Hands and leads must be kept off the rear wheel of a round mobile robot. Measure outward from the robot's axis along the wheel's line, and up from the floor. The wheel's rollers reach 204 mm out, 60 mm to each side and 120 mm up; above height 80 they stay within 208 mm of the axis. A deck of radius 205 lies between heights 159 and 162, with M3 threads from below at 134 out, ±55 across. The chassis below ends at height 80, or 82 beyond ±22°; the head above starts at 187. Between deck and head, curved plinths end 28° either side of the line, and the opening between them should be closed too. Battery corners stand at 131 out, ±76 across, up to height 124. The cover must come off outward, and takes knocks of about 50 N. Twenty a year, in a visible place.

A curved shell with undercuts, twenty times a year, suits nylon powder printing; it is then sanded and painted.

The shell is 3 mm thick with an outer radius of 212, so its inside at 209 clears the rollers. It runs from height 82.5 to 186.5, which leaves 2.5 mm to the chassis, and 0.5 mm to its raised parts and to the head. It is 176 mm wide, about 24.5° to each side, and so nearly fills the opening between the plinths. No roof is needed, since the head covers it.

Two lugs, 3 mm thick, slide under the deck and take the M3 screws from below. Above them the side walls are cut back to radius 205.5, to pass the deck's edge. Below height 135 the sides start only 146 mm out, which leaves the battery corners free.

CAD program (build123d, mm):

```python
"""Rear wheel cover."""

from types import SimpleNamespace as Sizes
from build123d import *

METRIC = {2: Sizes(pitch=0.4, clear=2.2, sink=4.2, cap=3.8, key=1.5),
          2.5: Sizes(pitch=0.45, clear=2.7, sink=5, cap=4.5, button=(4.7, 1.4), key=2),
          3: Sizes(pitch=0.5, clear=3.4, sink=6, cap=5.5, button=(5.7, 1.65), key=2.5),
          4: Sizes(pitch=0.7, clear=4.5, sink=8, cap=7, button=(7.6, 2.2), key=3),
          5: Sizes(pitch=0.8, clear=5.5, sink=9, cap=8.5, button=(9.5, 2.75), key=4),
          6: Sizes(pitch=1, clear=6.6, sink=11, cap=10, button=(10.5, 3.3), key=5)}
DECK_R, DECK_T, DECK_TOP = 205, 3, 162
DECK_Z = DECK_TOP - DECK_T
COVER_R, COVER_T, COVER_Z, COVER_FROM = 212, 3, 82.5, 126
REAR_COVER_W = 176
COVER_SCREW = (134, 55)
COVER_LUG = 3
HEAD_Z = 187
LOW, HIGH = (Align.CENTER, Align.CENTER, Align.MIN), (Align.CENTER, Align.CENTER, Align.MAX)


def top(z):
    return Plane.XY.offset(z)


def drill(face, points, d, depth):
    with Locations(face), Locations(*points):
        Cylinder(d / 2, depth, align=HIGH, mode=Mode.SUBTRACT)


def counterbore(face, points, size, depth, sunk=0):
    drill(face, points, METRIC[size].clear, depth)
    if sunk:
        drill(face, points, METRIC[size].sink, sunk)


def block(xs, ys, zs, mode=Mode.ADD):
    with Locations((min(xs), min(ys), min(zs))):
        Box(abs(xs[1] - xs[0]), abs(ys[1] - ys[0]), abs(zs[1] - zs[0]), align=Align.MIN, mode=mode)


COVER_SCREWS = [(COVER_SCREW[0], s * COVER_SCREW[1]) for s in (-1, 1)]
width = REAR_COVER_W
top_z = HEAD_Z - 0.5
roof = 0

half = width / 2
with BuildPart() as part:
    with BuildSketch(top(COVER_Z)):
        Circle(COVER_R)
        with Locations((COVER_FROM + 100, 0)):
            Rectangle(200, width, mode=Mode.INTERSECT)
    extrude(amount=top_z - COVER_Z)
    fillet(part.edges().filter_by(Axis.Z).group_by(Axis.X)[-1], 3)
    if roof:
        fillet([e for e in part.faces().sort_by(Axis.Z)[-1].edges() if e.center().X > COVER_FROM + 1], 2)
    with BuildSketch(top(COVER_Z)):
        Circle(COVER_R - COVER_T)
        Rectangle(2 * COVER_R, width - 2 * COVER_T, mode=Mode.INTERSECT)
    extrude(amount=top_z - COVER_Z - roof, mode=Mode.SUBTRACT)
    for s in (-1, 1):
        block((COVER_FROM, COVER_SCREW[0] + 8), (s * (COVER_SCREW[1] - 7), s * (half - 1)), (DECK_Z - COVER_LUG, DECK_Z))
    with Locations((0, 0, DECK_Z)):
        Cylinder(DECK_R + 0.5, DECK_T + 0.3 if roof else top_z, align=LOW, mode=Mode.SUBTRACT)
    counterbore(top(DECK_Z), COVER_SCREWS, 3, COVER_LUG)
    block((0, COVER_FROM + 20), (-width, width), (0, DECK_Z - 24), Mode.SUBTRACT)    # room for the batteries

result = part.part
```
